A rope hoist has its grooved wheels between two side walls that stand on a deck. This is the wall that also carries the drive. Datum: the drive shaft's axis; U runs toward the idler, V away from the deck.

- Shaft: 6004 bearing (42 × 12 mm) at 0, 0, flush with the inner face; the 20 mm shaft goes on through the wall, and its gear's 34 mm hub reaches 1 mm in from the outer face.
- Idler pin: 20 mm, at U 85, V 0, reaching 5 mm into the inner face.
- Gearbox: against the inner face at U −80.2, V 11.3; 50 mm pilot, four M5 on a 70 mm circle, 27 N m.
- Deck: at V −26, with M6 screws from below at U −35, 29 and 137.
- Rope fork: two M4 screws through the wall at U 140, V 34 and 44.
- Gear cover, outer face: M4 at U 67, V −12 and U 59, V 36.
- Rope pull draws bearing and pin together with up to 4 kN.
- Outdoors, wet. 200 a year.

The gears run at 81 mm centres, so the shaft's bearing and the gearbox pilot belong in one piece and one clamping. The wall is milled from 7075-T6 plate. Bearing seat, pilot bore and pin seat are all cut from the inner face.

The bearing sets the thickness. A 12 mm seat and a 3 mm lip behind it make 15 mm. The lip's 36 mm bore holds the outer ring, leaves the inner ring free and clears the gear's hub by 1 mm all round. The same 15 mm leaves 4.5 mm of metal on each side of the M6 threads in the lower edge.

The idler pin bears on about 4 mm of its blind seat: 4,000 N / (20 × 4 mm) = 50 MPa, which is low for this alloy. Between pilot and bearing seat 35 mm of wall remain. Seats have small lead-in chamfers for fitting. The outline is 262 × 86 mm and follows the gearbox at one end and the fork's screws at the other. It is anodised against the wet, with the seats masked.

The model, in build123d:

```python
"""Right cheek: the wall that carries the drive.

Y is the brief's U + 205, and Z is its V + 158. X runs from the inner face at 26 to the outer face at 41.
"""

import math
from collections import namedtuple
from build123d import *

DECK_TOP = 132
SHEAVE_Y, IDLER_Y, HOIST_Z = 205, 290, 158
MODULE = 1.5
PINION_TEETH = 36
WHEEL_TEETH = 72
MOTOR_ANGLE = 8
LEFT_CHEEK, RIGHT_CHEEK, CHEEK_T = -42, 26, 15  # inner faces
CHEEK_SCREWS = (170, 234, 342)
EXIT_Y = 345
FORK_SCREWS_Z = (192, 202)
PINCH_PIVOT = 240
PINCH_Z = 209.5
PINCH_HOOK = (178, 145)
LEVER_STOP = (16, -5)
GEAR_COVER_SCREWS = [(272, 146), (264, 194)]
SENSOR_PCD = 55
SHROUD_SCREWS = [(252, 22), (330, 14)]  # y, and z from the wheels' axes
GEAR_CENTRES = MODULE * (PINION_TEETH + WHEEL_TEETH) / 2
MOTOR_Y = SHEAVE_Y - GEAR_CENTRES * math.cos(math.radians(MOTOR_ANGLE))
MOTOR_Z = HOIST_Z + GEAR_CENTRES * math.sin(math.radians(MOTOR_ANGLE))
CUT = Mode.SUBTRACT
UP = (0, 0, 1)
EAST = (1, 0, 0)
WEST = (-1, 0, 0)
SIDES = (1, -1)
PITCH = {2.5: 0.45, 3: 0.5, 4: 0.7, 5: 0.8, 6: 1, 8: 1.25, 9.73: 0.907, 20: 1.5, 25: 1.5}
CLEAR = {2.5: 2.9, 3: 3.4, 4: 4.5, 5: 5.5, 6: 6.6, 8: 9}
Bore = namedtuple("Bore", "at along d depth tap sink ream", defaults=(0, 0, False))  # tap: the thread's pitch


def sin(degrees):
    return math.sin(math.radians(degrees))


def cos(degrees):
    return math.cos(math.radians(degrees))


def tan(degrees):
    return math.tan(math.radians(degrees))


def ring(d, count, start=0, x=0, y=0):
    """Places on a bolt circle."""
    return [(x + d / 2 * cos(start + k * 360 / count), y + d / 2 * sin(start + k * 360 / count)) for k in range(count)]


def tapped(at, along, size, depth, pitch=None):
    return Bore(at, along, size, depth, tap=pitch or PITCH[size])


def core(size, pitch=None):
    """The tap drill."""
    return round(size - (pitch or PITCH[size]), 1)


def cylinder(d, at, along, length):
    return Solid.make_cylinder(d / 2, length, Plane(at, z_dir=along))


def drill(bores):
    """Cuts the holes; a tapped one is at its major diameter, with the core hole three pitches deeper."""
    cores = [cylinder(core(b.d, b.tap), b.at, b.along, b.depth + 3 * b.tap) for b in bores if b.tap]
    sinks = [Solid.make_cone(b.sink / 2, b.d / 2, (b.sink - b.d) / 2, Plane(b.at, z_dir=b.along)) for b in bores if b.sink]
    for tools in ([cylinder(b.d, b.at, b.along, b.depth) for b in bores], cores, sinks):
        if tools:
            add(tools, mode=CUT)


def corner(a, b, c, radius):
    """Centre, radius and the two tangent points of the arc that rounds b."""
    u, v = (a - b).normalized(), (c - b).normalized()
    half = u.get_angle(v) / 2
    return b + (u + v).normalized() * radius / sin(half), radius, b + u * radius / tan(half), b + v * radius / tan(half)


def outline(points):
    """A face inside the corners (x, y) or (x, y, radius)."""
    spots, edges, ends = [Vector(p[0], p[1]) for p in points], [], []
    for k, p in enumerate(points):
        if len(p) > 2 and p[2]:
            centre, radius, start, end = corner(spots[k - 1], spots[k], spots[(k + 1) % len(spots)], p[2])
            edges.append(Edge.make_three_point_arc(start, centre + (spots[k] - centre).normalized() * radius, end))
            ends.append((start, end))
        else:
            ends.append((spots[k], spots[k]))
    edges += [Edge.make_line(a[1], b[0]) for a, b in zip(ends, ends[1:] + ends[:1]) if (a[1] - b[0]).length > 1e-6]
    face = Face(Wire(edges))
    return face if face.normal_at().Z > 0 else -face


def prism(face, z0, z1, mode=Mode.ADD, plane=Plane.XY):
    extrude(plane.offset(z0) * face, z1 - z0, dir=plane.z_dir, mode=mode)


def cheek_face(side):
    front = [(MOTOR_Y - 35, DECK_TOP, 2), (MOTOR_Y - 35, MOTOR_Z + 35, 8), (215, MOTOR_Z + 35, 20)] if side > 0 else [(160, DECK_TOP, 2), (160, 199, 14), (218, 199, 8)]
    return outline(front + [(228, 218, 8), (270, 218, 8), (300, 214, 20), (352, 214, 8), (352, DECK_TOP, 2)])


def cheek_seats(side):
    """Name, diameter, y, z and depth from the inner face."""
    seats = [("6004 bearing seat", 41.98, SHEAVE_Y, HOIST_Z, 12), ("shaft's way", 36, SHEAVE_Y, HOIST_Z, CHEEK_T), ("idler pin's seat", 20, IDLER_Y, HOIST_Z, 5.2)]
    return seats + [("gearbox pilot", 50, MOTOR_Y, MOTOR_Z, CHEEK_T)] * (side > 0)


def lead_in(name, d):
    """The mouth of a bore that something is fitted into."""
    return d + 1 if name.split()[-1] in ("seat", "pilot", "recess") else 0


def shroud_screws(half):
    return [(y, HOIST_Z + half * z) for y, z in SHROUD_SCREWS]


STOP_PIN_AT = (PINCH_PIVOT + LEVER_STOP[0], PINCH_Z + LEVER_STOP[1])


def cheek_bores(side):
    x, out = RIGHT_CHEEK if side > 0 else LEFT_CHEEK, (side, 0, 0)
    bores = [Bore((x, EXIT_Y, z), out, CLEAR[4], CHEEK_T + 1) for z in FORK_SCREWS_Z] + [tapped((x + side * CHEEK_T / 2, y, DECK_TOP), UP, 6, 13) for y in CHEEK_SCREWS]
    if side > 0:
        return bores + [Bore((x, y, z), out, CLEAR[5], CHEEK_T + 1) for y, z in ring(70, 4, 45, MOTOR_Y, MOTOR_Z)] + [tapped((x + CHEEK_T, y, z), WEST, 4, 10) for y, z in GEAR_COVER_SCREWS]
    bores += [tapped((x, IDLER_Y - SENSOR_PCD / 2, HOIST_Z), out, 8, CHEEK_T + 3, pitch=1)]  # M8 x 1 sensor, IEC 60947-5-2
    bores += [Bore((x, y, z), out, CLEAR[4], CHEEK_T + 1) for half in SIDES for y, z in shroud_screws(half)]
    return bores + [tapped((x, PINCH_PIVOT, PINCH_Z), out, 6, CHEEK_T + 2)] + [Bore((x - CHEEK_T, y, z), EAST, 4, CHEEK_T + 1, sink=4.8, ream=True) for y, z in (STOP_PIN_AT, PINCH_HOOK)]


side = 1

x = RIGHT_CHEEK if side > 0 else LEFT_CHEEK
with BuildPart() as part:
    prism(cheek_face(side), x, x + side * CHEEK_T, plane=Plane.YZ)
    drill([Bore((x, y, z), (side, 0, 0), d, depth, sink=lead_in(name, d)) for name, d, y, z, depth in cheek_seats(side)])
    drill(cheek_bores(side))

result = part.part
```
